Joins a rear axle's tube to the side of its aluminium gear case, on a delivery cart. Datum: the axle's centreline and the case's outer face.

- Case: bore 40 H7 in the face; four M6 threads on a 68 mm circle; midway between two of them, also 34 mm from the centre, a slot 9 x 8.04 mm that points at the bore and takes an 8 mm dowel.
- Tube: 38.1 mm outside, 31.9 inside, steel. It carries suspension arms, so its angle to the case must repeat from cart to cart.
- A 17 mm shaft turns inside. Grease must stay in the case, behind a standard 17 x 30 x 7 seal.
- Worst load: 135 N m of bending and 75 N m of torque.
- A breather plug beside it leaves 65 mm of radius free.
- Spray and road salt; 300 a year.

Three things must line up: case, tube and shaft seal. One turned piece gives all of them a common axis. A 39.96 mm spigot enters the case, a 31.7 mm spigot enters the tube, and a 30 mm bore, 7 mm deep, holds the seal. Behind it the bore narrows to 22 mm, clear of the 17 mm shaft. The spigot is a sliding fit and doesn't seal, so anaerobic sealant between disc and case keeps the grease in there.

S235 is chosen because the tube is welded on. Bare, it would rust in road salt, so it is painted together with the tube; the face and spigot toward the case, the seal's bore and the dowel's hole are masked. The disc is 84 mm across and 10 mm thick. Its four 6.6 mm holes lie 24 mm above and below the axis, so 135 N m loads each M6 screw with about 135 / (4 x 0.024) = 1.4 kN.

The dowel's hole is reamed to 7.98 mm, tight on the pin. It is made after welding, together with the screw holes, in a jig that also locates the suspension arm's pivot. Weld distortion therefore doesn't reach the arms' angle.

CAD program (CadQuery, mm):

```python
"""Tube flange."""

import cadquery as cq

CLEAR = {3: 3.4, 4: 4.5, 5: 5.5, 6: 6.6, 8: 9, 10: 11}
LEAD_IN = 0.5
FLANGE_PILOT = 40
FLANGE_T = 10
FLANGE_BOLT_R = 34
FLANGE_DOWEL = 8  # clocks each axle tube, and with it its trailing arms, to the case
FLANGE_DOWEL_SEAT = FLANGE_DOWEL - 0.02
TUBE_SPIGOT = 31.7
TUBE_FLANGE = [(-5, 0, FLANGE_PILOT - 0.04), (0, FLANGE_T, 84), (FLANGE_T, FLANGE_T + 4, TUBE_SPIGOT)]
TUBE_FLANGE_BORE = [(-5, 2, 30), (2, FLANGE_T + 4, 22)]  # 30 H8 for the shaft seal


def contour(steps, inside=False):
    """Radius and z along steps (from, to, diameter), with a lead-in on each edge that stands out."""
    out, sign = [], -1 if inside else 1
    for k, (low, high, d) in enumerate(steps):
        drops = [sign * (d - steps[j][2]) / 2 if 0 <= j < len(steps) else 9 for j in (k - 1, k + 1)]
        a, b = (min(LEAD_IN, drop / 2, (high - low) / 3) if drop > 0 else 0 for drop in drops)
        out += [(d / 2 - sign * a, low)] * (a > 0) + [(d / 2, low + a), (d / 2, high - b)] + [(d / 2 - sign * b, high)] * (b > 0)
    return out


def turned(steps, bore):
    """A turned piece about z, with a stepped bore."""
    points = contour(steps) + contour(bore, True)[::-1]
    return cq.Workplane("XZ").polyline(points).close().revolve(360, (0, 0, 0), (0, 1, 0))


flange = (
    turned(TUBE_FLANGE, TUBE_FLANGE_BORE)
    .copyWorkplane(cq.Workplane("XY", origin=(0, 0, FLANGE_T)))
    .polarArray(FLANGE_BOLT_R, 45, 360, 4)
    .hole(CLEAR[6])
    .pushPoints([(FLANGE_BOLT_R, 0)])
    .hole(FLANGE_DOWEL_SEAT)  # reamed, tight on the dowel
)

result = flange
```
